The battery of a tracked robot base hangs between two cross tubes, on one support at each side. Please design that support.

The tubes' facing sides are 355 mm apart, and they run from 148 to 188 mm above the ground. The battery's tray rests with its underside at 156 mm. Battery and tray weigh about 27 kg together, and bumps can reach 4 g. The tray has two M6 studs pointing down at each side, 185 mm from the machine's centre line and 180 mm apart, within 3 mm of midway between the tubes. The tray's edge reaches up to 224 mm from the centre line, and outward there is free room to 400 mm. Welding leaves the tubes a millimetre or two out of place. It works in rain and mud, and we need 400 a year.

Each side carries 13.5 kg, or 530 N at 4 g. A flat 4 mm strip, 80 mm wide, would take that at 110 MPa but sag more than 3 mm. The same sheet with one edge folded up sees about 10 MPa in bending. The studs sit 63 mm inboard of the upright leg and so twist the angle too: 265 N × 63 mm is 17 N m at each end, or 26 MPa of shear. Together that is about 46 MPa, a fifth of the yield of S235, with some 0.5 mm of sag, so I make an angle, laser-cut and bent from 4 mm S235, and weld its ends to the tubes. It is 352 mm long: at the full 355 mm it would have no play at all, and wouldn't go in where the tubes stand a millimetre or two too close. The welds fill the 1.5 mm at each end.

The flat leg is 80 mm wide and the upright one 46 mm high overall. The upright leg stands outboard, clear of the tray's edge, so the tray can be lifted straight out. It reaches 10 mm above the tubes, so its two top corners are rounded by 14 mm and leave no sharp horns.

Two slots, 13 × 7 mm, take the M6 studs. They run lengthwise and so absorb the welding error in that direction. The open edges are broken by 0.3 mm, because hands reach in here to undo the tray.

The part in CadQuery (millimetres):

```python
"""Battery rail. Its origin lies midway between the tubes, 210 mm from the machine's centre line and 152 mm above the ground; x runs lengthwise, y outboard and z up."""

import cadquery as cq

SIDES = (-1, 1)  # the two ways along an axis
EDGE_BREAK = 0.3  # brushed onto the open edges of sheet that is too long for the tumbler
BEAM_T = 4
BEAM_R = 5
TUBE_W = 60
MIDDLE_TUBE_X, FRONT_TUBE_X = 537, 952
RAIL_Y = 250
RAIL_W = 80
RAIL_H = 46
RAIL_X0, RAIL_X1 = MIDDLE_TUBE_X + TUBE_W / 2, FRONT_TUBE_X - TUBE_W / 2
RAIL_PLAY = 3  # lengthwise between the tubes, which may stand 2 too close; the welds fill it
STUDS = (90, 185)


def cut_edges(sheet, t):
    """The edges round the cut faces of sheet, which are one thickness wide."""
    return (
        sheet.faces()
        .filter(lambda face: 2 * face.Area() < t * face.outerWire().Length())
        .edges()
        .filter(lambda edge: edge.Length() > t + 0.1)
    )


length = RAIL_X1 - RAIL_X0 - RAIL_PLAY
bend = BEAM_R + BEAM_T
y0, y1 = -RAIL_W / 2, RAIL_W / 2

rail = (
    cq.Workplane("YZ")
    .moveTo(y0, 0)
    .lineTo(y1 - bend, 0)
    .tangentArcPoint((y1, bend), relative=False)
    .lineTo(y1, RAIL_H)
    .lineTo(y1 - BEAM_T, RAIL_H)
    .lineTo(y1 - BEAM_T, bend)
    .tangentArcPoint((y1 - bend, BEAM_T), relative=False)
    .lineTo(y0, BEAM_T)
    .close()
    .extrude(length / 2, both=True)
    .edges("|Y")
    .edges(">Z")
    .fillet(14)
)
rail = cut_edges(rail, BEAM_T).chamfer(EDGE_BREAK)

slots = (
    cq.Workplane("XY")
    .pushPoints([(way * STUDS[0], STUDS[1] - RAIL_Y + RAIL_W / 2) for way in SIDES])
    .slot2D(13, 7)
    .extrude(BEAM_T)
)

result = rail.cut(slots)
```
